It insulates one coil side from the steel core of a generator. 72 go into a machine, 21,600 a year.

- Core 140 mm long. The slot, with radii from the shaft axis: mouth 2.8 mm wide up to 131; lips slope outward to a width of 5.9 at 132; from there the flanks open to 8.4 at 160.3, and a round bottom ends at 164.5.
- 80 enamelled wires of 1.18 mm bare are fed in through the mouth after this part is in place. A separate cover then closes the coil side toward the mouth, with legs inside this part.
- The wires run straight for 8 mm beyond each end of the core, then bend.
- Test voltage 1,900 V to the core; at least 6 mm of surface path round the core's ends.
- Up to 170 °C for long periods, then varnished in.

Long service at 170 °C rules out polyester film, so the liner is aramid paper. At 0.3 mm it stands 1,900 V with a wide margin and takes little of the slot from the copper.

It is blanked flat and formed hot into an open U that follows flanks and bottom. Its two edges end at radius 132, tucked under the sloping lips. The full 2.8 mm of the mouth stays free, and wires being fed in can't catch an edge. Closing the U over the coil is left to the separate cover.

The liner is 153 mm long, so it stands 6.5 mm out of each end of the core. That gives the surface path asked for, and still ends before the wires begin to bend at 8 mm, where they would tear it.

CAD program (OpenSCAD, mm):

```openscad
// Slot liner. An open U, whose edges stand under the tooth tips and leave the slot's mouth free for the wires.

$fn = 96;

CORE_LENGTH = 140;
SLOTS = 72;
SLOT_PITCH = 360 / SLOTS;
TOOTH = 5.6;
SLOT_LIP_R = 131;
SLOT_NECK_R = 132;
SLOT_ROUND_R = 160.3;
PAPER = 0.3;
CUFF = 6.5;

function polar(r, angle) = [r * cos(angle), r * sin(angle)];

// The teeth have parallel sides, so the slots widen outward.
function slot_half_width(r, inset = 0) =
    r * tan(SLOT_PITCH / 2) - (TOOTH / 2 + inset) / cos(SLOT_PITCH / 2);

// A round-bottomed slot on +X, from the radius start outward.
module slot_outline(start, inset = 0) {
    bottom = slot_half_width(SLOT_ROUND_R, inset) * cos(SLOT_PITCH / 2);
    flank = 90 + SLOT_PITCH / 2;
    neck = slot_half_width(start, inset);
    steps = $fn / 2;
    polygon(concat(
        [[start, neck], [start, -neck]],
        [for (i = [0 : steps])
            [SLOT_ROUND_R, 0] + polar(bottom, flank * (2 * i / steps - 1))]
    ));
}

linear_extrude(height = CORE_LENGTH + 2 * CUFF, center = true)
    difference() {
        slot_outline(SLOT_NECK_R);
        slot_outline(SLOT_LIP_R, PAPER);
    }
```
